Eight of these hold two level 5 mm plates 82 mm apart, face to face, in the base of a delivery robot; the upper plate carries the whole upper body. Each plate has a 9 mm hole on the part's axis and is tightened from its outer side, at different stages of assembly, while the part's flank can still be reached. Pushes on the robot put up to 300 N along the axis and 30 N across it, the edge of a circuit board passes 12 mm from the axis, and 16,000 are needed a year.

Length is what matters: eight pieces must agree, or the upper plate rocks. I turn them from 16 mm aluminium bar, which is bought to size, so the lathe only faces, chamfers and taps each end to 82 mm.

The 9 mm holes call for M8. Each end has a thread 14 mm deep with a small lead-in, and since both ends are alike the piece can't go in the wrong way round. A 16 mm bar leaves 4 mm of wall round the thread, seats well outside the 9 mm hole, and clears the board by 4 mm. Strength doesn't decide it: 300 N over the 151 mm² beside the thread is 2 MPa, and 30 N across, at a lever of no more than 82 mm, bends that section (377 mm³) by 6.5 MPa. Aluminium bar bears the 8.5 MPa easily.

When the second screw is tightened the piece could turn with it and drive the first one tighter; when one screw is undone, the other could come loose in its place. A 4 mm cross hole at mid-length, clear of both threads, takes a bar that holds the piece still.

CAD program (OpenSCAD, mm):

```openscad
// Spacer.

$fn = 96;

PITCH = 1.25;  // metric coarse thread, M8
SHELF_Z = 124;
SHELF_T = 5;
SHELF_TOP = SHELF_Z + SHELF_T;
SPACER_D = 16;
SPACER_BOLT = 8;
SPACER_THREAD = 14;
PLATE_Z = 211;
THREAD_MOUTH = 0.3;  // lead-in of turned and milled pieces
CHAMFER = 0.5;
TOMMY_D = 4;
DOWN = [180, 0, 0];
eps = 0.01;

length = PLATE_Z - SHELF_TOP;

// A blind tapped hole that goes down from z = 0: thread, the tap drill's run-out and its point.
module tapped(d, depth, mouth) {
    core = (d - PITCH) / 2;
    floor_z = depth + 3 * PITCH;
    rotate_extrude()
        polygon([
            [0, eps],
            [d / 2 + mouth + eps, eps],
            [d / 2, -mouth],
            [d / 2, -depth],
            [core, -depth],
            [core, -floor_z],
            [0, -floor_z - 0.6 * core]
        ]);
}

// A cylinder that stands on z = 0, with both rims chamfered.
module chamfered_rod(d, h, c) {
    rotate_extrude()
        polygon([
            [0, 0],
            [d / 2 - c, 0],
            [d / 2, c],
            [d / 2, h - c],
            [d / 2 - c, h],
            [0, h]
        ]);
}

module spacer() {
    difference() {
        chamfered_rod(SPACER_D, length, CHAMFER);
        translate([0, 0, length])
            tapped(SPACER_BOLT, SPACER_THREAD, THREAD_MOUTH);
        rotate(DOWN)
            tapped(SPACER_BOLT, SPACER_THREAD, THREAD_MOUTH);
        // a bar holds it while its screws are tightened
        translate([0, 0, length / 2])
            rotate([0, 90, 0])
                cylinder(d = TOMMY_D, h = SPACER_D + 2, center = true);
    }
}

spacer();
```
